A ball nut, 28 mm across and 36 mm long with a 10 mm long flat midway along it, 13 mm from its axis, has to be joined to the push tube of an electric cylinder so that it carries 2,600 N both ways and cannot turn under 5.2 N m. From the nut's front face as datum, the tube butts against it and offers its last 11 mm, 30 mm across, for the joint; a 16 mm screw passes out behind, and an end stop waits 45 mm behind the datum. A polyurethane bumper ring, 22 x 31 x 5 mm, must ride on the rear end and be able to give 3 mm, and everything travels inside a 37.5 mm bore turning at 3,660 rpm. Make 500 a year.

The sleeve screws onto the tube with M30x1 and draws the nut between the tube's end and a 3 mm rear lip. Push goes straight from nut to tube. Pull goes through the lip, which sees 2,600 / (π × 28 × 3) = 10 N/mm² in shear.

It is turned from C45, 36 mm across, which leaves 0.75 mm to the turning bore. Thread and 28.04 mm nut seat are cut in one chucking, so the nut runs in line with the tube. The thinnest wall that carries the load is 2.8 mm, at the thread relief: 9 N/mm².

An M4 set screw through the side meets the nut's flat and stops it from turning in the sleeve. It takes removable thread locker, since it can back out only 0.75 mm before it meets the turning bore. The torque reverses and would unscrew the sleeve from the tube, so the M30x1 thread takes high-strength thread locker: 5.2 N m puts 5,200 / (15 × π × 30 × 11) = 0.33 N/mm² on it, a small part of what it holds. At the rear, the bumper is stretched over a barb 23.6 mm across. The barb is 2 mm long, so the 5 mm ring gives 3 mm before metal lands.

The model, in build123d:

```python
"""Nut sleeve. z runs rearward from the sleeve's front end; the datum, the nut's front face, lies at z = 11."""

import math
from build123d import *

SLIP = 0.04  # play of a spigot in its bore
ROD_D = 30
NUT_D = 28
NUT_L = 36
TUBE_THREAD = (ROD_D, 1)
TUBE_THREAD_L = 11
SLEEVE_D, SLEEVE_THREAD_L, SLEEVE_LIP, SLEEVE_LIP_BORE, SLEEVE_RELIEF = 36, TUBE_THREAD_L, 3, 18, (30.4, 2)
REAR_BUMPER = (22, 31)
BUMPER_STRETCH = 0.4
BUMPER_SPIGOT_D, BUMPER_SPIGOT_L, BUMPER_NECK_L = 23.6, 2, 1.2  # the bumper is stretched over this barb, and can give 3 mm before the barb lands
SLEEVE_SEAT = SLEEVE_THREAD_L + NUT_L
SLEEVE_L = SLEEVE_SEAT + SLEEVE_LIP
SLEEVE_SET_D, SLEEVE_SET_Z = 4, SLEEVE_THREAD_L + NUT_L / 2
SLEEVE_OUTSIDE = [(SLEEVE_D, 0, 0.3), (SLEEVE_D, SLEEVE_L, 0.5), (BUMPER_SPIGOT_D, SLEEVE_L), (BUMPER_SPIGOT_D, SLEEVE_L + BUMPER_SPIGOT_L, 0.4)]
SLEEVE_INSIDE = [(TUBE_THREAD[0], 0), (TUBE_THREAD[0], SLEEVE_THREAD_L + SLEEVE_RELIEF[1]), (NUT_D + SLIP, SLEEVE_THREAD_L + SLEEVE_RELIEF[1], 0.3), (NUT_D + SLIP, SLEEVE_SEAT),
                 (SLEEVE_LIP_BORE, SLEEVE_SEAT), (SLEEVE_LIP_BORE, SLEEVE_L + BUMPER_SPIGOT_L, 0.3)]
HANG = (Align.CENTER, Align.CENTER, Align.MAX)


def contour(corners, outside=True):
    """The points (diameter, z) of a turned contour, with its chamfers; its two ends run out into end faces."""
    face = -10 if outside else 10
    path = [(corners[0][0] + face, corners[0][1]), *corners, (corners[-1][0] + face, corners[-1][1])]
    points = []
    for before, (d, z, *cut), after in zip(path, path[1:], path[2:]):
        for other in (before, after) if cut else ():
            share = cut[0] / math.hypot((other[0] - d) / 2, other[1] - z)
            points.append((d + (other[0] - d) * share, z + (other[1] - z) * share))
        if not cut:
            points.append((d, z))
    return points


def half_section(outside=None, inside=None):
    """Half of a turned shape; with a bore's contour alone, half of the room in that bore."""
    rim = contour(outside) if outside else contour(inside, False)
    core = contour(inside, False) if outside and inside else [(0, rim[0][1]), (0, rim[-1][1])]
    return Plane.XZ * Face(Wire.make_polygon([(d / 2, z) for d, z in rim + core[::-1]]))


def band(inner, outer, z, width):
    """The section of a plain ring or groove."""
    return half_section([(outer, z), (outer, z + width)], [(inner, z), (inner, z + width)])


def radial(radius, angle, z):
    """A place on a round face, with its z pointing outward."""
    return Rot(0, 0, angle) * Pos(radius, 0, z) * Rot(0, 90, 0)


with BuildPart() as sleeve:
    revolve(half_section(SLEEVE_OUTSIDE, SLEEVE_INSIDE), Axis.Z)
    revolve(band(NUT_D, SLEEVE_RELIEF[0], SLEEVE_THREAD_L, SLEEVE_RELIEF[1]), Axis.Z, mode=Mode.SUBTRACT)
    revolve(band(REAR_BUMPER[0] + BUMPER_STRETCH, SLEEVE_D, SLEEVE_L, BUMPER_NECK_L), Axis.Z, mode=Mode.SUBTRACT)
    with Locations(radial(SLEEVE_D / 2, 90, SLEEVE_SET_Z)):
        Cylinder(SLEEVE_SET_D / 2, (SLEEVE_D - NUT_D) / 2 + 1, align=HANG, mode=Mode.SUBTRACT)

result = sleeve.part
```
